A servo motor's power receptacle stands on this box, and its leads are coiled inside. Datum: the receptacle's centre on the housing's flat; x points to the shaft tip, z up.

- Receptacle seat at z = 25: four M3 × 10 screws on a 31.75 square, through a 0.5 mm washer, a 2.5 mm flange and a 0.8 mm gasket. The tail is 30 across, and its contacts reach 10.2 below the seat.
- Housing: 16 mm lead hole at x = −7; M4 threads at (0, ±11.5); the head of a guide screw, flush or below, at (5, 0).
- An earth lug, 8 across with its barrel toward −y, lies on the housing at (10, 8) and must be fitted from above.
- Three 1.9 mm leads pass the hole in a rubber bush made for a 12 mm bore.
- The flat is 46 wide and ends at x = −25.5.
- The box must be earthed through its fixing; IP65; painted outside.
- 20,000 a year.

The box has to seal, conduct and hold small threads, so I die-cast it in A380 and leave its underside and spot faces unpainted.

The floor's top lies 4.5 mm above the housing, which leaves about 10 mm under the contacts for the leads' loops. The floor itself is 3.7 mm thick, as the gasket's recess takes 0.8 mm from below. The room is 34 mm square, with a boss in each corner for the receptacle's M3 screws.

Sealing and earthing compete at the foot, because a full gasket would hold the metal apart. I sink a narrow gasket frame into a 0.8 mm recess and put a 7.4 mm foot under each M4 screw, so the box lands on metal while the 1 mm rubber is squeezed by a fifth. Spot faces give toothed washers bare metal.

A 15.8 mm collar enters the housing's hole and locates the box; its 12 mm bore takes the bush. A 10.4 × 17 mm window lets the lug lie on the housing itself. The sloping, curved nose is cored from below to keep its walls thin.

The part in FreeCAD (millimetres):

```python
"""Terminal box."""

import FreeCAD as App
import Part
from FreeCAD import Vector
from math import atan2, cos, degrees, radians, sin, sqrt, tan

PITCH = {3: 0.5, 4: 0.7, 5: 0.8}
CLEAR = {3: 3.4, 4: 4.5, 5: 5.5}
HOUSING_H = 130
POWER = dict(seat=90, holes=31.75)
SHELL_FLANGE_T = 2.5
GASKET_GAP = 0.8
BOX_H = POWER["seat"] - HOUSING_H / 2
BOX_FOOT = dict(rear=-21, corner=30.5, nose=32.2, half=20.6, r=4)
BOX_TOP = dict(rear=-20.3, corner=26, nose=28, half=19.8, r=2.5)
BOX_ROOM, BOX_FLOOR = 34, 4.5
BOX_GASKET = 37
LEAD_HOLE_X, LEAD_HOLE_D, COLLAR_BORE, COLLAR_L = -7, 16, 12, 3
BOX_SCREWS, BOX_FOOT_D = [(0, 11.5), (0, -11.5)], 7.4  # a foot under each, so that they clamp metal on metal
EARTH_AT, EARTH_WINDOW_W, EARTH_WINDOW_L = (10, 8), 10.4, 17  # the lug lies on the housing, through a window in the box's floor
BOX_SPOT = (8.2, 0.5)


def slope(depth, angle):
    return abs(depth) * tan(radians(angle))


def square(side):
    return [(sx * side / 2, sy * side / 2) for sx, sy in ((1, 1), (-1, 1), (-1, -1), (1, -1))]


def outline(arcs, z):
    """A closed outline through arcs (x, y, radius, start angle, end angle), with straight lines between them."""
    curves = [
        [Vector(x + r * cos(radians(a)), y + r * sin(radians(a)), z) for a in (start, (start + end) / 2, end)]
        for x, y, r, start, end in arcs
    ]
    edges = []
    for points, following in zip(curves, curves[1:] + curves[:1]):
        edges.append(Part.Arc(*points).toShape())
        if points[2].distanceToPoint(following[0]) > 1e-6:
            edges.append(Part.LineSegment(points[2], following[0]).toShape())
    return Part.Wire(edges)


def rounded(x, width, length, r, z, inset=0):
    """A rectangle with round corners, centred on (x, 0)."""
    dx, dy = width / 2 - r, length / 2 - r
    corners = [(x + dx, dy), (x - dx, dy), (x - dx, -dy), (x + dx, -dy)]
    return outline([(cx, cy, r - inset, 90 * i, 90 * i + 90) for i, (cx, cy) in enumerate(corners)], z)


def loft(bottom, top):
    return Part.makeLoft([bottom, top], True, True)


def edges_at(shape, z):
    return [e for e in shape.Edges if abs(e.CenterOfMass.z - z) < 1e-3]


def post(d, length, draft, position):
    """A boss down from its position, which narrows along its length."""
    return Part.makeCone(d / 2, d / 2 - slope(length, draft), length, position, Vector(0, 0, -1))


def tap_depths(d, engaged):
    """Depth of the thread and of the drilled hole for a screw that goes in so far."""
    return engaged + 1.6 * PITCH[d], engaged + 3.3 * PITCH[d]


def tapped(d, engaged):
    """A blind tapped hole down from z = 0, ending in the point of a 140 degree drill."""
    (thread, hole), core = tap_depths(d, engaged), (d - PITCH[d]) / 2
    down = Vector(0, 0, -1)
    return Part.makeCylinder(d / 2, thread, Vector(0, 0, 0), down).multiFuse([
        Part.makeCylinder(core, hole - thread, Vector(0, 0, -thread), down),
        Part.makeCone(core, 0, slope(core, 20), Vector(0, 0, -hole), down),
    ])


SHELL_SCREW_L = 10
SHELL_ENGAGED = SHELL_SCREW_L - SHELL_FLANGE_T - GASKET_GAP


def wiring_room(z, side, size, inset=0):
    """A square room under a receptacle, with a screw boss in each corner."""
    boss, boss_r, r = size["holes"] / 2, 3.3, 1.8
    x = side / 2 - r
    y = boss - sqrt((boss_r + r) ** 2 - (boss - x) ** 2)
    a = degrees(atan2(boss - y, boss - x))
    quarter = [
        (x, y, r - inset, 0, a),
        (boss, boss, boss_r + inset, 180 + a, 270 - a),
        (y, x, r - inset, 90 - a, 90),
    ]
    arcs = []
    for _ in range(4):
        arcs += quarter
        quarter = [(-cy, cx, cr, start + 90, end + 90) for cx, cy, cr, start, end in quarter]
    return outline(arcs, z)


def box_outline(z, rear, corner, nose, half, r):
    rise = nose - corner
    nose_r = (half ** 2 + rise ** 2) / (2 * rise)
    nose_x = nose - nose_r
    y = half - r
    x = nose_x + sqrt((nose_r - r) ** 2 - y ** 2)
    a = degrees(atan2(y, x - nose_x))
    return outline([
        (nose_x, 0, nose_r, -a, a),
        (x, y, r, a, 90),
        (rear + r, y, r, 90, 180),
        (rear + r, -y, r, 180, 270),
        (x, -y, r, 270, 360 - a),
    ], z)


def earth_window(z, inset=0):
    x, y = EARTH_AT
    r = EARTH_WINDOW_W / 2
    return outline([
        (x, y, r - inset, 0, 180),
        (x, y - (EARTH_WINDOW_L - EARTH_WINDOW_W), r - inset, 180, 360),
    ], z)


def box_room():
    """The wiring room with its four screw bosses, and the holes through its floor."""
    room = loft(
        wiring_room(BOX_FLOOR, BOX_ROOM, POWER, slope(BOX_H - BOX_FLOOR, 2)),
        wiring_room(BOX_H, BOX_ROOM, POWER),
    )
    room = room.makeFillet(0.6, edges_at(room, BOX_FLOOR))
    window = loft(earth_window(GASKET_GAP, slope(BOX_FLOOR - GASKET_GAP, 4)), earth_window(BOX_FLOOR))
    return room.multiFuse([collar_bore().translated(Vector(LEAD_HOLE_X, 0, 0)), window])


def nose_room():
    """The nose is cored from below."""
    x, width, length, r, height = BOX_ROOM / 2 + 6, 5.4, BOX_ROOM - 2, 2, BOX_H - 4
    inset = slope(height, 2)
    room = loft(rounded(x, width, length, r, 0), rounded(x, width, length, r, height, inset))
    return room.makeFillet(0.8, edges_at(room, height))


def collar_bore():
    r = COLLAR_BORE / 2
    bore = Part.makeCone(r, r + 0.35, COLLAR_L + BOX_FLOOR - 1, Vector(0, 0, -COLLAR_L))
    return bore.fuse(Part.makeCone(r + 0.35, r + 1.4, 1, Vector(0, 0, BOX_FLOOR - 1)))


def cast_terminal_box():
    collar = (LEAD_HOLE_D - 0.2) / 2
    box = loft(box_outline(0, **BOX_FOOT), box_outline(BOX_H, **BOX_TOP))
    box = box.makeFillet(0.6, edges_at(box, BOX_H))
    # the gasket's recess
    side = BOX_GASKET + 0.8
    box = box.cut(loft(
        rounded(0, side, side, 3.4, 0),
        rounded(0, side, side, 3.4, GASKET_GAP, slope(GASKET_GAP, 5)),
    ))
    added = [post(BOX_FOOT_D, GASKET_GAP, 5, Vector(x, y, GASKET_GAP)) for x, y in BOX_SCREWS]
    added.append(Part.makeCone(collar - 0.15, collar, COLLAR_L + GASKET_GAP, Vector(LEAD_HOLE_X, 0, -COLLAR_L)))
    box = box.multiFuse(added).removeSplitter()
    return box.cut(box_room()).cut(nose_room())


part = cast_terminal_box()
for x, y in square(POWER["holes"]):
    part = part.cut(tapped(3, SHELL_ENGAGED).translated(Vector(x, y, BOX_H)))
for x, y in BOX_SCREWS:
    part = part.cut(Part.makeCylinder(CLEAR[4] / 2, BOX_FLOOR, Vector(x, y, 0)))
    part = part.cut(Part.makeCylinder(BOX_SPOT[0] / 2, BOX_FLOOR, Vector(x, y, BOX_FLOOR - BOX_SPOT[1])))

result = part.removeSplitter()
Part.show(result)
```
